- Shows the maker's name on a lawn edger's handle, on a flat field of at least 180 x 50 mm on the handle's upper side. The handle rises toward the user at 50° from level, so this side faces up and forward.
- Datum: plane through the axes of the two handle tubes. The tubes are 22 mm in diameter and parallel, with axes 247 mm apart.
- One M8 screw crosses each tube from the outside, in that plane, and may hold this part.
- A 6 mm cable sleeve runs underneath, its top 5 mm above the datum plane.
- No working load, but the engine shakes the handle at 60 Hz and the part mustn't drum or rattle.
- Rain, sun and petrol drips.
- 30,000 a year.

A flat sheet over a 247 mm span would drum, so the plate gets its stiffness from its shape. It is 1.2 mm DC01, embossed, pierced, trimmed and folded in a progressive die, then powder coated.

The two sides fold down over the outsides of the tubes, and the tube screws pass through 8.5 mm holes in them. The plate is held at both ends without brackets of its own.

The name field is 196 x 60 mm, sunk 2 mm with sloping edges. The step stiffens the middle and protects the lettering from rubbing. The underside of the field is 9 mm above the tube axes, 4 mm clear of the cable sleeve. The plate is 98 mm long up the handle, and its corners are rounded.

The model, in CadQuery:

```python
"""Name plate."""

import cadquery as cq

PLATE = 3
FRAME_X = 113
WALL_X = FRAME_X - PLATE
TUBE_HOLE = 8.5
TUBE_D, LOWER_WALL, UPPER_WALL = 22, 1.5, 2
LOWER_X = WALL_X - LOWER_WALL
SADDLE_T = 2
SADDLE_R = TUBE_D / 2 + SADDLE_T + UPPER_WALL  # sideways, from the axis of a tube of the handle's lower part to that of the tube that carries the plate
UPPER_X = LOWER_X + SADDLE_R
PANEL_S, PANEL_T, PANEL_BOLT_S = (20, 118), 1.2, 70
PANEL_FIELD = (196, 60, 6, 2)  # length, width, corner and depth


def block(x, top, r):
    """A block from z = -10 up to the top, with the two upper edges that run along y rounded."""
    return (
        cq.Workplane("XY", origin=(0, 0, -10))
        .box(2 * x, high, top + 10, centered=(True, False, False))
        .edges("|Y and >Z")
        .fillet(r)
    )


embossed = True

x, top = UPPER_X + (TUBE_D + PANEL_T) / 2, (TUBE_D + PANEL_T) / 2
(low, high), (long, wide, corner, deep) = PANEL_S, PANEL_FIELD

edge = [(x + 2, low), (x + 2, high - 6), (x - 18, high - 6), (x - 25, high)]
plan = (
    cq.Workplane("XY")
    .polyline(edge + [(-a, b) for a, b in edge[::-1]])
    .close()
    .extrude(20, both=True)
    .edges("|Z")
    .edges("not(<X or >X)")
    .fillet(5)
)

t = PANEL_T / 2
plate = (
    block(x + t, top + t, 3 + PANEL_T)
    .cut(block(x - t, top - t, 3))
    .intersect(plan)
    .edges("|X and <Z")
    .fillet(6)
)
bolt = (
    cq.Workplane("YZ")
    .center(PANEL_BOLT_S, 0)
    .circle(TUBE_HOLE / 2)
    .extrude(x + PANEL_T, both=True)
)
plate = plate.cut(bolt)

if embossed:
    floor = cq.Sketch().rect(long, wide).vertices().fillet(corner)
    rim = cq.Sketch().rect(long + 2 * deep, wide + 2 * deep).vertices().fillet(corner + deep)
    field = (
        cq.Workplane("XY", origin=(0, PANEL_BOLT_S, TUBE_D / 2 - deep))
        .placeSketch(floor, rim.moved(cq.Location(cq.Vector(0, 0, deep))))
        .loft()
    )
    plate = plate.union(field).cut(field.translate((0, 0, PANEL_T)))

result = plate
```
